A lift-out plastic tank stands in a drone's frame and must not rattle or rub. I need one pad for six places, 120,000 a year.

Four go on the inner faces of two metal side beams. There the tank's wall is 6 mm from the beam, and its flat strip is 28 mm high. Two more go on a metal plate ahead of the tank, 7 mm from the tank's wall. The tank is blown, so its walls scatter by about 0.5 mm. It must still slide in and out vertically by hand, many times a day.

A 2 g sideways jolt with 21.4 kg of full tank puts 210 N on each of the two pads on that side. Expect spray liquid, fertiliser and sun.

The pad must be softer than the tank, leave it free to slide, and cost next to nothing. EPDM stands weather and water-based sprays, and a flat block can be cut from sheet on a steel-rule die, with no mould.

- Thickness 5 mm leaves 1 mm of play at the beams and 2 mm at the front plate. The 0.5 mm scatter doesn't use that up, so one thickness serves all six places.
- Face 40 x 16 mm: 210 N on 640 mm² is 0.33 MPa, which the rubber carries without much squeeze. The 16 mm fits well inside the 28 mm flat strip.
- The corners have a 3 mm radius, so the sliding tank has no sharp corner to lift.

The back is plain and flat, for glue.

The model, in CadQuery:

```python
"""Side pad."""

import cadquery as cq

TANK_PAD = (40, 16)
SIDE_PAD = 5

result = (
    cq.Workplane("XY")
    .box(*TANK_PAD, SIDE_PAD, centered=(True, True, False))
    .edges("|Z")
    .fillet(3)
)
```
